Behind this cover sits the laser scanner of a delivery robot, which slides out to the rear for service. The cover closes the opening in the base's plastic shell. Heights are from the floor, distances to the rear from the scanner's axis. The opening runs from the axis to the shell's rear face at 73 mm, and from 197 mm up to the shell's top at 241 mm. It is 76 mm wide at the foot of the rear face, and its sides spread by 3° upward and rearward. The shell's rear stands upright to 205 mm, then slopes forward by 17 mm to its top. The scanner, 54 mm round, rises through the top and must see freely above 241 mm. A steel plate 38 mm behind the axis, the end of the scanner's sled, has 5.5 mm holes 16 mm to either side, at 206.5 mm. M4 press nuts sit in a fixed bracket against its front, 4 mm of steel in all, so the cover's screws also hold the sled. It is wiped daily; 1,000 a year.

The cover continues the shell's shape, so it has the same upright foot, shoulder and slope, and its top stays at the shell's level, out of the scanner's view. A half-round notch of 60 mm diameter leaves 3 mm round the scanner.

I mould it in ABS with a 2.5 mm wall. Its sides follow the opening's 3° spread with a 0.3 mm gap, so it goes in from the rear without scraping, and the lean also lets the mould's halves close without rubbing.

The steel plate lies about 35 mm inside the rear face. Two round wells, 9 mm wide at the bottom, reach in to it, so short M4 screws, 10 mm long, do: 2.5 mm of cover, 4 mm of steel and a 2 mm nut take 8.5 mm. Their 5.5 mm holes let the cover centre itself in the opening before they are tightened.

CAD program (CadQuery, mm):

```python
"""Lidar cover. z is the height from the floor; y runs to the rear, with the scanner's axis at y = 172."""

from math import cos, radians, tan
import cadquery as cq

SIDES = (1, -1)
THIN_WALL = 2.5
DRAFT, CORE_DRAFT, SHUT_OFF = 1, 0.6, 3  # upright faces lean to leave the mould
SEAM = 0.6
FLOAT_HOLE = 5.5  # lets the cover settle round an M4 screw
BASE_REAR = 245
SEAM_Z = 197
SHOULDER_Z = 205
SLOT_Z = 241
TRAY_Z = 277
SHOULDER_INSET = 17
LIDAR_AT = (0, 172)
LIDAR_D = 54
LIDAR_SEAT, LIDAR_COVER_W, SLED_SCREWS = 34, 76, [(s * 16, 206.5) for s in SIDES]  # the lidar slides out to the rear on its sled
FRAME_T = 2

SLED_Y = LIDAR_AT[1] + LIDAR_SEAT + 2 * FRAME_T
FRONT, FOOT = LIDAR_AT[1] - 10, SEAM_Z - 30


def slope(angle):
    return tan(radians(angle))


def screw_pockets(y, d, depth=50):
    """Round pockets to the rear from y; they widen on their way."""
    cone = cq.Solid.makeCone(d / 2, d / 2 + depth * slope(DRAFT), depth, cq.Vector(0, 0, 0), cq.Vector(0, 0, -1))
    return (
        cq.Workplane("XZ", origin=(0, y, 0))
        .pushPoints(SLED_SCREWS)
        .eachpoint(lambda loc: cone.moved(loc), useLocalCoordinates=True)
    )


def lidar_cover_body(inset):
    """Follows the shell's shoulder; its top falls outward by the draft."""
    shoulder = (BASE_REAR + (SEAM_Z - SHOULDER_Z) * slope(DRAFT), SHOULDER_Z)
    brow = (BASE_REAR - SHOULDER_INSET, SLOT_Z - 0.3)
    profile = (
        cq.Workplane("YZ", origin=(-60, 0, 0))
        .polyline([
            (FRONT, FOOT),
            (BASE_REAR + (SEAM_Z - FOOT) * slope(DRAFT), FOOT),
            shoulder,
            brow,
            (FRONT, SLOT_Z + 0.4),
        ])
        .close()
    )
    if inset:
        profile = profile.offset2D(-inset)
    body = profile.extrude(120)
    for corner, r in ((shoulder, 10), (brow, 6)):
        body = body.edges("|X").edges(cq.selectors.NearestToPointSelector((0, *corner))).fillet(r - inset)
    return body.cut(screw_pockets(SLED_Y + THIN_WALL - inset, 9 + 1.6 * inset))


def mouth_section(z):
    inset = SEAM / 2 - (z - SEAM_Z) * slope(SHUT_OFF)
    right = [
        (LIDAR_COVER_W / 2 + (y - BASE_REAR) * slope(SHUT_OFF) - inset / cos(radians(SHUT_OFF)), y)
        for y in (FRONT + inset, BASE_REAR + 10 - inset)
    ]
    return right + [(-x, y) for x, y in reversed(right)]


def lidar_cover_extent():
    """Widens upward and to the rear by the shut-off angle."""
    return (
        cq.Workplane("XY", origin=(0, 0, FOOT))
        .polyline(mouth_section(FOOT))
        .close()
        .workplane(offset=TRAY_Z - FOOT)
        .polyline(mouth_section(TRAY_Z))
        .close()
        .loft(ruled=True)
    )


def seam_extent(depth=80):
    near = SEAM / 2
    far = near + depth * slope(CORE_DRAFT)
    height = TRAY_Z - SEAM_Z
    return (
        cq.Workplane("XZ", origin=(0, LIDAR_AT[1] + SEAM, (SEAM_Z + TRAY_Z) / 2))
        .rect(120 - 2 * near, height - 2 * near)
        .workplane(offset=-depth)
        .rect(120 - 2 * far, height - 2 * far)
        .loft(ruled=True)
    )


lidar_notch = cq.Workplane("XY", origin=(*LIDAR_AT, SLOT_Z - 5)).circle((LIDAR_D + 6) / 2).extrude(10)
screw_holes = cq.Workplane("XZ", origin=(0, SLED_Y, 0)).pushPoints(SLED_SCREWS).circle(FLOAT_HOLE / 2).extrude(-THIN_WALL)

result = (
    lidar_cover_body(0)
    .cut(lidar_cover_body(THIN_WALL))
    .intersect(lidar_cover_extent())
    .intersect(seam_extent())
    .cut(lidar_notch)
    .cut(screw_holes)
)
```
